The lift actuator of a beach robot's pick-up head hangs from this crossbar by way of an overload spring.

- Spans 448 mm between the inner faces of two upright 6061 aluminium plates, 8 thick.
- At mid-span the spring's plastic guide is pressed in from above. Its spigot is 14 across and 29.5 long, and must find support at its top and at its lower end.
- An aluminium block, 30 x 40 on top, is drawn up flat against the underside at the same place.
- Load: up to 1,500 N downward at mid-span, when the head has struck a buried stone and the spring is at its end.
- Salt air, under a cover.
- Five a year.

The spigot's 29.5 mm length suggests a bar 30 high, in which the guide is held at both walls and ends 0.5 short of the block. Square tube 30 x 30 x 3 in 6061 does this, gives the block underneath a flat face, and welds to the uprights. It is sawn to 448 mm.

The worst section is at mid-span, where the hole takes 14 mm out of the top and bottom walls. That leaves a modulus of about 1,630 mm³. Even if the ends were free to turn, 1,500 x 448 / 4 = 168 N m gives 103 MPa, against a yield of about 240. The welds are far away at the ends, so the metal here keeps its full strength.

The hole is reamed to 14 H7 through both walls in one pass, so that the guide stands square. It also lets air out while the ends are welded shut, so the tube needs no other vent.

The model, in CadQuery:

```python
"""Top tube, drawn on end: its length runs along z, with the origin at mid-span, and the guide's upright hole runs along y."""

import cadquery as cq

TUBE, TUBE_WALL, PLATE = 30, 3, 8
RAIL_IN = 232
LEG_IN = RAIL_IN - PLATE
TRIP_SPIGOT = 14

TOP_TUBE_L = 2 * LEG_IN


def square_tube(length, side, wall):
    return (
        cq.Workplane("XY")
        .rect(side, side)
        .rect(side - 2 * wall, side - 2 * wall)
        .extrude(length / 2, both=True)
    )


tube = square_tube(TOP_TUBE_L, TUBE, TUBE_WALL)
tube = tube.cut(cq.Workplane("XZ").circle(TRIP_SPIGOT / 2).extrude(TUBE, both=True))  # H7

result = tube
```
